The motor of a large fan sits inside a steel drum in the air stream. A thin round cover shuts the drum's front end, and this part gives its screws something to hold.

- Drum: 254 mm inside, 3 mm wall, mild steel. The part sits inside, flush with the front edge.
- Cover: 2 mm sheet with four M6 x 10 screws, evenly spaced on a 232 mm circle.
- The motor goes in and out through the part; it needs a clear circle of 175 mm.
- Load: only the cover's weight and the air's pressure on it, a few kilopascals at most.
- Mist and dust outside.
- 40 a year.

With the cover off, the motor has to come out, so the threads must sit on a ring and not on a full end wall. I cut a flat ring from 6 mm S235, which welds to the drum.

Outside it measures 253.7 mm, so it drops into the 254 mm drum with room for the weld. The bore is 204 mm, 29 more than the motor needs. It could be smaller, but more width would hold nothing and would make it harder to reach past the motor.

The ring is then 25 mm wide. The screw circle leaves 11 mm from each hole's middle to the outside and 14 to the bore. M6 in 6 mm of steel has one diameter of thread, plenty for a light cover, and the 10 mm screws come out 2 mm behind.

The part in build123d (millimetres):

```python
"""Drum ring."""

import math
from build123d import *

WELD_GAP = 0.15
RIB_T = 6
DRUM_R = 130
DRUM_T = 3


def along(start, length, angle):
    """The point so far from start, at that angle from the first axis."""
    return (start[0] + length * math.cos(math.radians(angle)), start[1] + length * math.sin(math.radians(angle)))


def holes(d, spots):
    """Round holes in the sketch that is open."""
    return Sketch([Face(Wire.make_circle(d / 2, Plane((*spot, 0)))) for spot in spots])


def circle_of(count, d, centre=(0, 0), start=0):
    return [along(centre, d / 2, start + 360 * k / count) for k in range(count)]


SUB = Mode.SUBTRACT
DRUM_SCREWS = circle_of(4, 2 * DRUM_R - 28, start=45)
DRUM_BORE = DRUM_R - DRUM_T - WELD_GAP
inner = DRUM_R - 28
outer = DRUM_BORE
t = RIB_T
more = [(6, DRUM_SCREWS)]

with BuildPart() as part:
    with BuildSketch():
        Circle(outer)
        if inner:
            Circle(inner, mode=SUB)
        for d, spots in more:
            add(holes(d, spots), mode=SUB)
    extrude(amount=t)

result = part.part
```
